In a crank-worked figure, a long upright member carries the motion of a cam follower to the back of a nodding head. At the bottom it stands in a wooden post with a 9 × 10 mm section. Taking the post's top as datum, a 3 mm follower pin crosses post and rod 13.5 mm below, running front to back. A second 3 mm pin, running left to right, carries the head 131.5 mm above. The two must be square, or the head sits askew to its cam.

On the way up it slides 8 mm through a 6.5 mm hole and some 8 mm bores, leaning half a degree. If a child holds the head, 12.5 N acts on the follower pin up to 27.5 mm in front of the rod. We make 3,000 products a year, one in each.

The 6.5 mm guide suggests 6 mm dowel, and strength agrees. The offset load bends the rod with 12.5 × 27.5 = 344 N mm; a 6 mm round has a modulus of 21 mm³, so it sees 16 N/mm² where it leaves the post. At the lower cross hole the glued post shares the bending. Beech carries that easily. I prefer it to bamboo here because each 3.1 mm cross hole leaves only 1.45 mm of wood on either side, and bamboo splits readily along its fibres.

Each hole lies 4.5 mm from its end. That puts 18 mm of rod in the post and makes the total 18 + 131.5 + 4.5 = 154 mm.

The dowel is sawn to length, and both holes are drilled in one jig, so that their right angle doesn't depend on whoever assembles the kit. The lower pin then keys the post square to the head. The ends have 0.3 mm chamfers for threading through the bores.

The model, in OpenSCAD:

```openscad
// Head rod. The origin is the middle of its lower end, 18 mm below the post's top; z runs up and y to the back.

$fn = 96;

SHAFT = 6;
PIN_GLUE = 3.1;
LEAD = 0.3;  // chamfer on both ends of the rod
HEAD_ROD_L = 131.5;
HEAD_ROD_TIP = 4.5;
POST_H = 50;
FORK_LOW = 5;
FORK_PITCH = 31.5;
ROD_IN_POST = POST_H - FORK_LOW - FORK_PITCH + HEAD_ROD_TIP;  // the follower pin passes through the rod and keys the post square to the head
X = [0, 90, 0];
Y = [90, 0, 0];
eps = 1;


// Plain hole right through.
module cross_hole(point, way, d = PIN_GLUE) {
    translate(point)
        rotate(way)
            cylinder(d = d, h = SHAFT + 2 * eps, center = true);
}


module dowel(d, length) {
    rotate_extrude()
        polygon([
            [0, 0],
            [d / 2 - LEAD, 0],
            [d / 2, LEAD],
            [d / 2, length - LEAD],
            [d / 2 - LEAD, length],
            [0, length]
        ]);
}


difference() {
    dowel(SHAFT, ROD_IN_POST + HEAD_ROD_L + HEAD_ROD_TIP);
    cross_hole([0, 0, HEAD_ROD_TIP], Y);
    cross_hole([0, 0, ROD_IN_POST + HEAD_ROD_L], X);
}
```
